Guide block and ball nut in one, inside a channel. Datum: screw axis, mid-length; z up.

- Guide: 6 mm balls at x ±30, z -9.5, 45° contact, returning at x ±20.
- Screw: 15 mm, right-handed, two starts, of which the nut uses one; 3.175 mm balls on a 15.6 circle, lead 10.
- Ball deflectors enter from both ends to 9.9 from the middle. Section at the +y end: a slot 7 wide between centres (5.15, -3.45) and (-1.89, -13.94), x reversed at the other end, with a locating tab at the face. They feed a return hole at (0, -14).
- End caps at y ±36.5: M3 at (±21, 0), (±14, -12); 3 mm pegs at (±24.5, 7).
- Load: four M6 on a 46 square at z 14, squared against the flanks; switch flag M2.5 at x ±23.
- Channel: walls x ±30.5, floor z -22.5 within x ±12.5, rising to -17.6 at the walls.
- 412 N, 120 N m pitch, 694 N thrust. 1,000 yearly.

Three ball tracks need a hard skin over a tough core, so the block is 16MnCr5: milled, case hardened, then ground on raceways and pads. The nut's groove is chased before hardening and lapped after.

The return hole is 3.6 mm across. It leaves 2.8 mm of steel to the groove, but a flat underside at z -16.5 would leave only 0.7 below it. A keel 22 mm wide goes down to -21 and makes that 5.2, still 1.5 above the channel's floor.

The bore is 16 mm over the middle 32 mm and opens to 20 toward both ends. That is wider than the groove's floor, so the tool runs out freely. The groove deepens by 0.15 before each deflector, so balls leave it unloaded.

On top, a shallow band and two side recesses leave four pads to grind. Strips at x ±30 along the upper flanks are ground as reference edges for the load.

CAD program (CadQuery, mm):

```python
"""Carriage body. Guide block and ball nut in one; the origin is on the screw's axis, in the middle."""

from math import acos, atan, cos, degrees, hypot, pi, radians, sin, sqrt, tan
import cadquery as cq

AXIS_Z = 32
BREAK = 0.3  # edge break and lead-in
ROOT_R = 0.5  # inside corners of hardened and moulded pieces
PITCH = {2.5: 0.45, 3: 0.5, 4: 0.7, 5: 0.8, 6: 1, 12: 1}  # ISO metric; M12 is fine
CORE = {2.5: 2.05, 3: 2.5, 4: 3.3, 5: 4.2, 6: 5}
DRILL_POINT = 140
EDGE = 0.5
CONTACT = 45  # every ball groove is a gothic arch with this contact angle
GUIDE_CONFORMITY, NUT_CONFORMITY = 0.52, 0.53  # flank radius in ball diameters
GUIDE_BALL = 6
RACE_X, RACE_Z = 30, 22.5
TURN_R, RETURN_D = 5, 6.4
RETURN_X = RACE_X - 2 * TURN_R
ROW_Z = RACE_Z - AXIS_Z
WIRE_SLOT_W = 1.4
OIL_SLOT_X = 26.6
LEAD = 10
NUT_BALL, BALL_CIRCLE_R = 3.175, 7.8
LEAD_ANGLE = degrees(atan(LEAD / (2 * pi * BALL_CIRCLE_R)))
BODY_L, BODY_W = 73, 59
PAD_Z, BAND_Z, BELLY_Z = 14, 13, -16.5
KEEL_W, KEEL_Z, BELLY_EDGE = 22, -21, 1
DATUM_X, DATUM_H, DATUM_EDGE = 30, 6, 1  # a ground strip along the top of each flank
BAND_W, RECESS_W, RECESS_X, RECESS_Z, RECESS_R = 20, 16, 8, 11.5, 3
LOAD_PITCH, LOAD_DEPTH, FLAG_DEPTH = 46, 12, 4
NUT_BORE, NUT_LAND, MOUTH_D, CIRCUIT_TURNS = 16, 32, 20, 3
NUT_RETURN_R, NUT_RETURN_D, BEND_R = 14, 3.6, 4.8  # the balls turn on 1.5 diameters
EASE, EASE_FROM, EASE_TO = 0.15, 38, 18  # the groove deepens between these degrees before each pick-up point, so that balls leave it unloaded
NOTCH_R = 3.5
NOTCH_GAP = 0.1
NOTCH_PAST = 1
TAB_R, TAB_X, TAB_Z, TAB_T = 2.6, 9.5, 10, 2
CAP_SCREWS = [(side * x, z) for x, z in ((21, 0), (14, -12)) for side in (1, -1)]
CAP_DEPTH = 6
PEGS = [(side * 24.5, 7) for side in (1, -1)]
PEG_HOLE = 3.1
PEG_DEPTH = 3
PICK_UP = degrees(acos(BALL_CIRCLE_R / NUT_RETURN_R))
TANGENT_L = sqrt(NUT_RETURN_R**2 - BALL_CIRCLE_R**2)
PICK_UP_Y = LEAD * (CIRCUIT_TURNS / 2 - PICK_UP / 360)
RISE = tan(radians(LEAD_ANGLE))
NOTCH_Y = PICK_UP_Y + (TANGENT_L - BEND_R) * RISE - BEND_R / cos(radians(LEAD_ANGLE))
NOTCH_Z = BALL_CIRCLE_R + NUT_RETURN_D / 2 + NOTCH_GAP - NOTCH_R
LOADED_Y, EASED_Y = (PICK_UP_Y - LEAD * angle / 360 for angle in (EASE_FROM, EASE_TO))
LOAD_HOLES = [(a * LOAD_PITCH / 2, b * LOAD_PITCH / 2) for a in (1, -1) for b in (1, -1)]


def turned(outline):
    """A solid of revolution about z from its (radius, z) corners."""
    return cq.Workplane("XZ").polyline(outline).close().revolve(360, (0, 0, 0), (0, 1, 0))


def drill_tip(d):
    return d / 2 / tan(radians(DRILL_POINT / 2))


def drill_depth(thread, depth):
    """Depth of the tap drill's full diameter under a blind thread."""
    return depth + 2.5 * PITCH[thread]


def tapped(thread, depth):
    """A blind tapped hole that goes down from the origin, with its countersink."""
    r, core, deep = thread / 2, CORE[thread] / 2, drill_depth(thread, depth)
    return turned([(0, 0), (r + BREAK, 0), (r, -BREAK), (r, -depth), (core, -depth), (core, -deep), (0, -deep - drill_tip(2 * core))])


def bored(d, depth):
    """A flat-bottomed or through hole that goes down from the origin, with its lead-in."""
    return turned([(0, 0), (d / 2 + BREAK, 0), (d / 2, -BREAK), (d / 2, -depth), (0, -depth)])


def drilled(d, depth):
    """A blind hole that ends in the drill's point, with its lead-in."""
    return turned([(0, 0), (d / 2 + BREAK, 0), (d / 2, -BREAK), (d / 2, -depth), (0, -depth - drill_tip(d))])


def countersunk(d):
    return turned([(0, 0), (d / 2 + BREAK, 0), (0, -d / 2 - BREAK)])


def cut(piece, tool, points, way=(0, 0, 1)):
    """Takes the tool out of the piece at each point, with the tool's z looking that way."""
    for p in points:
        place = cq.Location(cq.Plane(origin=p, normal=way))
        piece = piece.cut(cq.Workplane(obj=tool.val().moved(place)))
    return piece


def both_sides(half):
    """A symmetric outline from the corners of its right half."""
    return [*half, *((-x, z) for x, z in reversed(half))]


def corner(x, z):
    """Picks the edges along the block at this point of its section and at its mirror image."""
    return lambda e: hypot(abs(e.Center().x) - x, e.Center().z - z) < 0.01


def gothic_arch(work, ball, conformity, slant=0):
    """The room round a ball between two grooves that face each other along x; the section may lie at a slant to their run."""
    r, flank, c, s, wide = ball / 2, conformity * ball, cos(radians(CONTACT)), sin(radians(CONTACT)), 1 / cos(radians(slant))
    back = flank - r
    floor, lip = sqrt(flank**2 - (back * s) ** 2) - back * c, sqrt(flank**2 - (back * c) ** 2) - back * s
    return (
        work.moveTo(floor, 0)
        .threePointArc((r * c, r * s * wide), (0, lip * wide))
        .threePointArc((-r * c, r * s * wide), (-floor, 0))
        .threePointArc((-r * c, -r * s * wide), (0, -lip * wide))
        .threePointArc((r * c, -r * s * wide), (floor, 0))
        .close()
    )


def ball_groove(length, out=0, grow=0):
    """A length of the ball groove about z, starting on +x; it may start further out than the ball circle, and grow on its way."""
    start_r = BALL_CIRCLE_R + out
    if grow:
        # a conical helix is measured along the cone's side
        helix = cq.Wire.makeHelix(LEAD, hypot(length, grow), start_r, angle=degrees(atan(grow / length)))
    else:
        helix = cq.Wire.makeHelix(LEAD, length, start_r)
    section = gothic_arch(cq.Workplane("XZ", origin=(start_r, 0, 0)), NUT_BALL, NUT_CONFORMITY, LEAD_ANGLE)
    return section.sweep(cq.Workplane(obj=helix), isFrenet=True)


def on_helix(y):
    """Where a length of groove starts at y, in a nut whose groove crosses +z at y = 0."""
    plane = cq.Plane(origin=(0, y, 0), xDir=(0, 0, 1), normal=(0, 1, 0))
    return cq.Location(plane) * cq.Location((0, 0, 0), (0, 0, 1), 360 * y / LEAD)


def cut_both_ends(piece, tool):
    """Takes the tool out of the piece at the +y end, and turned half round at the other."""
    return piece.cut(tool).cut(tool.rotate((0, 0, 0), (0, 0, 1), 180))


half = BODY_L / 2
outline = both_sides([
    (KEEL_W / 2, KEEL_Z), (KEEL_W / 2, BELLY_Z), (BODY_W / 2 - BELLY_EDGE, BELLY_Z), (BODY_W / 2, BELLY_Z + BELLY_EDGE),
    (BODY_W / 2, PAD_Z - DATUM_H), (DATUM_X, PAD_Z - DATUM_H), (DATUM_X, PAD_Z - DATUM_EDGE), (DATUM_X - DATUM_EDGE, PAD_Z),
    (BAND_W / 2, PAD_Z), (BAND_W / 2, BAND_Z),
])
body = (
    cq.Workplane("XZ", origin=(0, half, 0))
    .polyline(outline).close()
    .moveTo(0, 0).circle(NUT_BORE / 2)
    .pushPoints([(side * RETURN_X, ROW_Z) for side in (1, -1)]).circle(RETURN_D / 2)
    .moveTo(0, -NUT_RETURN_R).circle(NUT_RETURN_D / 2)
    .extrude(BODY_L)
)
body = body.edges("|Y").filter(corner(KEEL_W / 2, BELLY_Z)).fillet(ROOT_R)
body = body.edges("|Y").filter(corner(BAND_W / 2, BAND_Z)).fillet(ROOT_R)
body = body.edges("|Y").filter(corner(BODY_W / 2, PAD_Z - DATUM_H)).fillet(ROOT_R - 0.05)
for side in (1, -1):
    row = (side * RACE_X, half, ROW_Z)
    body = body.cut(gothic_arch(cq.Workplane("XZ", origin=row), GUIDE_BALL, GUIDE_CONFORMITY).extrude(BODY_L))
    body = body.cut(cq.Workplane("XZ", origin=row).rect(2 * (RACE_X - OIL_SLOT_X), WIRE_SLOT_W).extrude(BODY_L))

# top: load holes in the four pads, and a recess on each side for a sensor flag
flag_recess = (
    cq.Workplane("XY")
    .rect(BODY_W / 2, RECESS_W)
    .extrude(-(PAD_Z - RECESS_Z))
    .edges("|Z").fillet(RECESS_R)
    .faces("<Z").edges().fillet(ROOT_R)
)
body = cut(body, flag_recess, [(side * (RECESS_X + BODY_W / 4), 0, PAD_Z) for side in (1, -1)])
body = (
    body.edges("|X")
    .edges(cq.selectors.BoxSelector((-DATUM_X, -RECESS_W, PAD_Z - 0.1), (DATUM_X, RECESS_W, PAD_Z + 0.1)))
    .chamfer(EDGE)
)
body = cut(body, tapped(6, LOAD_DEPTH), [(x, y, PAD_Z) for x, y in LOAD_HOLES])
body = cut(body, tapped(2.5, FLAG_DEPTH), [(side * LOAD_PITCH / 2, 0, RECESS_Z) for side in (1, -1)])

# both ends alike
mouth = (
    cq.Workplane("XY")
    .circle(MOUTH_D / 2)
    .extrude(-(half - NUT_LAND / 2))
    .faces("<Z").edges().fillet(ROOT_R)
    .union(bored(MOUTH_D, 1))
)
for way in (1, -1):
    out = (0, way, 0)
    body = cut(body, mouth, [(0, way * half, 0)], out)
    body = cut(body, tapped(3, CAP_DEPTH), [(x, way * half, z) for x, z in CAP_SCREWS], out)
    body = cut(body, drilled(PEG_HOLE, PEG_DEPTH), [(x, way * half, z) for x, z in PEGS], out)
    for x, d in ((RACE_X, GUIDE_BALL), (RETURN_X, RETURN_D)):  # lead-ins for the balls
        body = cut(body, countersunk(d), [(side * x, way * half, ROW_Z) for side in (1, -1)], out)

for start, groove in ((0, ball_groove(LOADED_Y / 2)), (LOADED_Y / 2, ball_groove(LOADED_Y / 2)),
                      (LOADED_Y, ball_groove(EASED_Y - LOADED_Y, grow=EASE)), (EASED_Y, ball_groove(LEAD / 2, out=EASE))):
    body = cut_both_ends(body, cq.Workplane(obj=groove.val().moved(on_helix(start))))

# the deflector's place at the +y end: x the way that the balls leave, y out through the pick-up point
pick_up_plane = cq.Plane(
    origin=(0, half, 0),
    xDir=(-cos(radians(PICK_UP)), 0, -sin(radians(PICK_UP))),
    normal=(0, -1, 0),
)
# the slot from the pick-up point to the nut's return hole; its outer wall carries on from the groove's floor
notch = (
    cq.Workplane(pick_up_plane)
    .center((TANGENT_L + NOTCH_PAST) / 2, NOTCH_Z)
    .slot2D(TANGENT_L + NOTCH_PAST + 2 * NOTCH_R, 2 * NOTCH_R)
    .extrude(half - NOTCH_Y)
    .faces("<Y").edges().fillet(ROOT_R)
)
recess = (
    cq.Workplane(pick_up_plane)
    .center(TAB_X, (NOTCH_Z + TAB_Z) / 2)
    .slot2D(TAB_Z - NOTCH_Z + 2 * TAB_R, 2 * TAB_R, 90)
    .extrude(TAB_T)
    .faces("<Y").edges().fillet(ROOT_R)
)
for room in (notch, recess):
    body = cut_both_ends(body, room)

result = body
```
